On each side of a pet robot a thumb slides a hidden bolt 7 mm to free the treat hopper, and this is the piece that the thumb pushes. It joins the bolt from outside after the body is closed, through a slot 7 mm high in a 2 mm wall: the bolt offers a round socket of 5.1 mm bore and 6.6 mm length, whose outer end lies 3.7 mm inside the wall's outer face, with an open window behind it, 6.6 mm wide and 2.4 mm long in the stem's direction. It must stay in when pulled, come out again once the body is open, and take 50 N of sideways thumb force at the end of travel; 100,000 a year.

Snapping in from outside calls for a springy, tough plastic, so the knob is moulded in acetal.

The head is 6.3 mm across at its tip, which leaves play in the 7 mm slot. It is 4.9 mm high, so it stands a little over 1 mm proud for the thumb, with a 0.7 mm rounded edge.

The 5 mm stem ends in a fork with two barbs of 0.5 mm. To pass the socket, the corners of the barbs must close by 1.0 mm in all. The halves swing about the slot's root, so their ends, 2 mm beyond the barbs' shoulders, close by about 1.6 mm: in a slot 1.3 mm wide they would meet before the barbs can pass. So the slot widens from 1.1 mm at its root to 1.8 mm at its open end. From head to barbs the stem measures 6.8 mm, 0.2 mm more than the socket. With the body open, the barbs can be pinched together in the window.

At 50 N and a lever of 4.4 mm the stem sees 220 N mm, or about 18 MPa with its 1.6 mm core hole. But the fork's slot starts only 1.2 mm inside the socket, where about 180 N mm remain. If the slot lay across the push, one half of the fork would take them on a section modulus of about 1.5 mm³: some 120 MPa, while acetal yields at about 65. A plain round knob can turn that way, and so misses the 50 N. Two keys under the head, 1 mm wide and 1 mm high, therefore sit in a groove across the socket's outer end and hold the slot along the travel. Both halves then bend edgewise, at about 23 MPa, and the barbs catch, and can be pinched, above and below the 3 mm thick bolt. With a key on either side of the stem, the knob fits either way up.

The bolt doesn't have that groove yet. Its designer is asked for one 1.2 mm wide and 1.1 mm deep, upright through the socket's axis; without it the keys stop the knob before its barbs snap in.

The model, in CadQuery:

```python
"""Lock knob. The origin is the middle of the head's outer face, 1.3 mm outside the wall, and z points outward.
KNOB_TIP_Y and KNOB_SOCKET_Y are measured from the robot's middle."""

import math
import cadquery as cq

DRAFT = 0.7
KNOB_D = 6.4
KNOB_H = 4.9
KNOB_TIP_Y = 85.6
KNOB_STEM, KNOB_BARB, KNOB_SOCKET_Y = 5, 0.5, 74


def slope(angle=DRAFT):
    return math.tan(math.radians(angle))


def turned(points):
    """A profile in radius and height, revolved about an upright axis."""
    return cq.Workplane("XZ").polyline(points).close().revolve(360, (0, 0, 0), (0, 1, 0))


def peg(root, tip, d):
    """A round pin, or the hole that one leaves: d across at its tip and wider at its root."""
    return turned([(0, root), (d / 2 + abs(tip - root) * slope(), root), (d / 2, tip), (0, tip)])


r, neck = KNOB_STEM / 2, KNOB_SOCKET_Y - KNOB_TIP_Y - 0.1

head = peg(-KNOB_H, 0, KNOB_D - 0.1).faces(">Z").edges().fillet(0.7)

# Forked stem: its barbs snap through the bolt's socket, and can be pinched together again in the bolt's window
stem = turned([(0, -KNOB_H), (r, -KNOB_H), (r, neck - 1.2), (r - 0.4, neck - 2), (0, neck - 2)])
barbs = turned(
    [(0, neck), (r + KNOB_BARB, neck), (r + KNOB_BARB, neck - 0.6), (r - 0.4, neck - 2), (0, neck - 2)]
).intersect(cq.Workplane("XY", origin=(0, 0, -20)).box(10, 2.6, 20, centered=(True, True, False)))

# Two keys under the head, which sit in a groove across the socket's end and hold the fork's slot along the travel
keys = cq.Workplane("YX", origin=(0, 0, 1 - KNOB_H)).rect(1, 6).extrude(2, taper=DRAFT)

# The slot is widest at its open end, where the halves close most
slot = cq.Workplane("XY", origin=(0, 0, neck - 2)).rect(1.8, 8).extrude(7.5, taper=2.6)

result = head.union(stem).union(barbs).union(keys).cut(slot).cut(peg(neck - 2, -2.2, 1.6))
```
